Three flat busbars lie above each other in a power module, and something must keep them from touching while their feet are welded and for life afterwards. One piece goes into each of the two gaps.

Take the middle of the lower bar's top face as datum. The bars are 16 mm wide, 236 mm long and 1.5 mm thick, with a nominal gap of 1.5 mm. Each has two 4 mm through holes on its centreline, 88 mm either side of the middle. The middle bar's holes are shared by the pieces above and below it.

Neighbouring bars differ by up to 1200 V and must never come closer than 1 mm. The piece may stand out past the bars' long edges by 0.5 mm at most, and must not force the bars apart. Liquid gel is poured round it later. Service is -40 to 125 °C, and we need 40,000 a year.

A plate 1.1 mm thick keeps the bars above their 1 mm limit and leaves 0.4 mm of the gap free, so the plate by itself does not push on the feet. It is as wide as the bars, 16 mm, and 190 mm long.

Two pegs on each face, at ±88 mm, drop into the bars' holes and locate it without a fastener. They are 3.2 mm across in 4 mm holes, which forgives small errors in the stack. At 0.7 mm high, a peg still enters the upper bar by 0.3 mm when the plate lies on the lower one at the nominal gap. In the shared holes of the middle bar, pegs from both sides take the most when that bar sinks onto the lower plate: 0.7 + 0.7 = 1.4 mm of its 1.5 mm, so they miss each other by 0.1 mm even then. Pegs 0.9 mm high would miss each other only near the nominal gap. With the middle bar on the lower plate, they would need 0.9 + 0.9 = 1.8 mm, meet, and hold the upper plate up by 0.3 mm; with the upper gap tight as well, that would force the bars apart.

PPS with 40 % glass insulates and stays stiff at 125 °C. It is injection moulded in a plain two-plate mould parted at the underside, with draft on plate and pegs.

The model, in CadQuery:

```python
"""Spacer."""

import cadquery as cq

DRAFT = 0.75
CORNER_R = 2.5
WEB_W = 16
SPACER_L = 190
SPACER_T = 1.1
PEG_Y = 88
PEG_D = 3.2
PEG_H = 0.7  # two pegs, end to end, fit the middle bar's 1.5 mm

outline = cq.Sketch().rect(WEB_W, SPACER_L).vertices().fillet(CORNER_R)
web = cq.Workplane("XY").placeSketch(outline).extrude(SPACER_T, taper=DRAFT)

peg_points = [(0, -PEG_Y), (0, PEG_Y)]
lower_pegs = (
    cq.Workplane("XY")
    .workplane(invert=True)
    .pushPoints(peg_points)
    .circle(PEG_D / 2)
    .extrude(PEG_H, taper=DRAFT)
)
upper_pegs = (
    cq.Workplane("XY", origin=(0, 0, SPACER_T))
    .pushPoints(peg_points)
    .circle(PEG_D / 2)
    .extrude(PEG_H, taper=DRAFT)
)

result = web.union(lower_pegs).union(upper_pegs)
```
